A drone's arm folds sideways by 115° at a joint, and this is the body side of it. Measure from the centre of the joint face, x outward, z up. A 30 mm tube comes from the body and ends at x = -12, with a 3 mm rivet at x = -28 from below. The swinging half butts on a 38 mm face. Its 12 mm thick tongue turns between two 1 mm washers on a vertical pin at y = 24, with a 6 mm shank below and a 10 mm head above. A lock guide, 10 mm in diameter and 10 long, lies along y at x = 7.5 and must end just short of the swinging half's flank at y = -21. A 12 mm lead sleeve passes through. Full thrust bends the joint with 31 N m and loads the lock with 850 N. It works in spray mist; 1,200 a year.

The position of two bores decides whether the lock drops in, so I mill the piece from 6061 and hold pin hole and lock seat within 0.04 mm. A casting would need the same machining, plus a tool.

The tube enters a 40 mm deep socket in a 35 mm sleeve. A sawn slit and one M4 screw through an ear close it, and the rivet stops it turning. Behind the socket the bore narrows to 24 mm, which gives the tube a shoulder and the leads a chamfered edge to bend over.

The fork's gap is 14.3 mm: tongue, two washers and 0.3 of play. The upper cheek is bored 10 mm for the pin's head, the lower 6 mm for its shank. Beside the pin, a heel at 32.5° meets the other half's heel at 115° and stops the fold.

On the far side, a cheek 10 mm thick reaches 15 mm past the joint face to carry the lock, 0.3 mm clear of the swinging half.

CAD program (CadQuery, mm):

```python
"""Fixed hinge half."""

import math
import cadquery as cq

FOLD = 115
M4_CLEAR = 4.5
LEAD_IN = 0.5
CLAMP_PLAY = 0.1
TUBE_D = 30
CABLE_BORE = 24
RIVET_HOLE = 3.1
HINGE_RIVET_X = 28
HALF_L, SLEEVE_D, COLLAR_L, COLLAR_D, HINGE_SOCKET = 52, 35, 15, 38, 40
PIN_Y = 24
PIN_D = 6
KNUCKLE_R = 7
KNUCKLE_H = 26
HEEL_R, HEEL_ANGLE = 14, 90 - FOLD / 2  # the heels meet when the arm is folded
RELIEF_R = 10.4
TONGUE_T = 12
THRUST_T = 1
FORK_PLAY = 0.3
FORK_FLOOR, FORK_ROOF = -TONGUE_T / 2 - THRUST_T, TONGUE_T / 2 + THRUST_T + FORK_PLAY
BORE_EDGE = 1.2  # the leads bend over it
LOCK_X, LOCK_FACE, LOCK_H, CHEEK_T, CHEEK_PLAY = 7.5, 21, 18, 10, 0.3
CHEEK_Y = LOCK_FACE + CHEEK_PLAY + CHEEK_T
EAR_Y, EAR_L, EAR_T, EAR_SCREW_Y = 27, 12, 14, 22.5
SLIT_W = 1.5
SAW_D = 40
HINGE_SAW = (HALF_L - 15, EAR_Y + 5.5)  # where the slitting saw stops
CORNER_R, BLEND_R = 3.2, 4.5  # left by cutters of 6 and 8
PIN_HEAD_D = 10
LOCK_SEAT_D = 10
X, Y, Z = cq.Vector(1, 0, 0), cq.Vector(0, 1, 0), cq.Vector(0, 0, 1)


def polar(r, angle):
    """The point r out on the ray at that angle."""
    return (r * math.cos(math.radians(angle)), r * math.sin(math.radians(angle)))


def hole(d, start, way, depth, lead_in=0):
    """The cutter for a hole that runs that way from its start."""
    cutter = cq.Workplane(cq.Plane(origin=start, normal=way)).circle(d / 2).extrude(depth)
    if lead_in:
        cutter = cutter.union(
            cq.Workplane(obj=cq.Solid.makeCone(d / 2 + lead_in, d / 2, lead_in, cq.Vector(*start), way))
        )
    return cutter


sleeve = (
    cq.Workplane("YZ", origin=(-HALF_L, 0, 0))
    .circle(SLEEVE_D / 2)
    .extrude(HALF_L - COLLAR_L)
    .moveTo(-EAR_Y / 2, 0)
    .rect(EAR_Y, EAR_T)
    .extrude(HALF_L - COLLAR_L)
    .edges("|X")
    .filter(lambda e: abs(e.Center().y) < 17)
    .fillet(BLEND_R)
)

collar = (
    cq.Workplane("YZ", origin=(-COLLAR_L, 0, 0))
    .circle(COLLAR_D / 2)
    .extrude(2 * COLLAR_L)
    .moveTo((PIN_Y + HEEL_R) / 2, 0)
    .rect(PIN_Y + HEEL_R, KNUCKLE_H)
    .extrude(2 * COLLAR_L)
    .moveTo(-CHEEK_Y / 2, 0)
    .rect(CHEEK_Y, LOCK_H)
    .extrude(2 * COLLAR_L)
    .edges("|X")
    .filter(lambda e: abs(e.Center().y) < 17)
    .fillet(BLEND_R)
)

heel = polar(HEEL_R, HEEL_ANGLE)
plan = (
    cq.Workplane("XY", origin=(0, 0, -COLLAR_D))
    .polyline([
        (0, -CHEEK_Y), (-COLLAR_L, -CHEEK_Y), (-COLLAR_L, -SLEEVE_D / 2), (-(HALF_L - EAR_L), -SLEEVE_D / 2),
        (-(HALF_L - EAR_L), -EAR_Y), (-(HALF_L + 5), -EAR_Y), (-(HALF_L + 5), PIN_Y + 5), (-COLLAR_L, PIN_Y + 5),
        (-heel[0], PIN_Y + heel[1]), (0, PIN_Y),
    ])
    .close()
    .extrude(2 * COLLAR_D)
    .moveTo(0, PIN_Y)
    .circle(KNUCKLE_R)
    .extrude(2 * COLLAR_D)
    .edges("|Z")
    .filter(lambda e: e.Center().x < 1 and -SLEEVE_D / 2 - 1 < e.Center().y < PIN_Y + 4.5)
    .fillet(CORNER_R)
    # the cheek that carries the lock
    .moveTo(COLLAR_L / 2, CHEEK_T / 2 - CHEEK_Y)
    .rect(COLLAR_L, CHEEK_T)
    .extrude(2 * COLLAR_D)
    .edges("|Z")
    .edges("<Y")
    .chamfer(1.5)
)

slit = (
    cq.Workplane("XY", origin=(0, 0, -SLIT_W / 2))
    .center(-(HINGE_SAW[0] + SAW_D), -HINGE_SAW[1])
    .slot2D(3 * SAW_D, SAW_D)
    .extrude(SLIT_W)
)

ear = (-(HALF_L - EAR_L / 2), -EAR_SCREW_Y, EAR_T / 2)
half = (
    sleeve.union(collar)
    .intersect(plan)
    .cut(hole(TUBE_D + CLAMP_PLAY, (-HALF_L, 0, 0), X, HINGE_SOCKET, LEAD_IN))
    .cut(hole(CABLE_BORE, (0, 0, 0), -X, HALF_L, BORE_EDGE))
    .cut(hole(RIVET_HOLE, (-HINGE_RIVET_X, 0, 0), -Z, SLEEVE_D))
    .cut(slit)
    .cut(hole(M4_CLEAR, ear, -Z, EAR_T / 2))
    .cut(hole(4, ear, -Z, EAR_T))
    .cut(hole(PIN_D, (0, PIN_Y, -KNUCKLE_H), Z, 2 * KNUCKLE_H))
)

# the fork's gap
gap = (
    cq.Workplane("XY")
    .box(2 * RELIEF_R, 2 * HEEL_R + RELIEF_R, FORK_ROOF - FORK_FLOOR)
    .edges("|X")
    .fillet(CORNER_R)
    .translate((0, PIN_Y + HEEL_R - RELIEF_R / 2, (FORK_FLOOR + FORK_ROOF) / 2))
)

result = (
    half.cut(gap)
    .cut(hole(PIN_HEAD_D, (0, PIN_Y, KNUCKLE_H / 2), -Z, KNUCKLE_H / 2, 0.3))
    .cut(hole(LOCK_SEAT_D, (LOCK_X, -CHEEK_Y, 0), Y, CHEEK_T, 0.3))
)
```
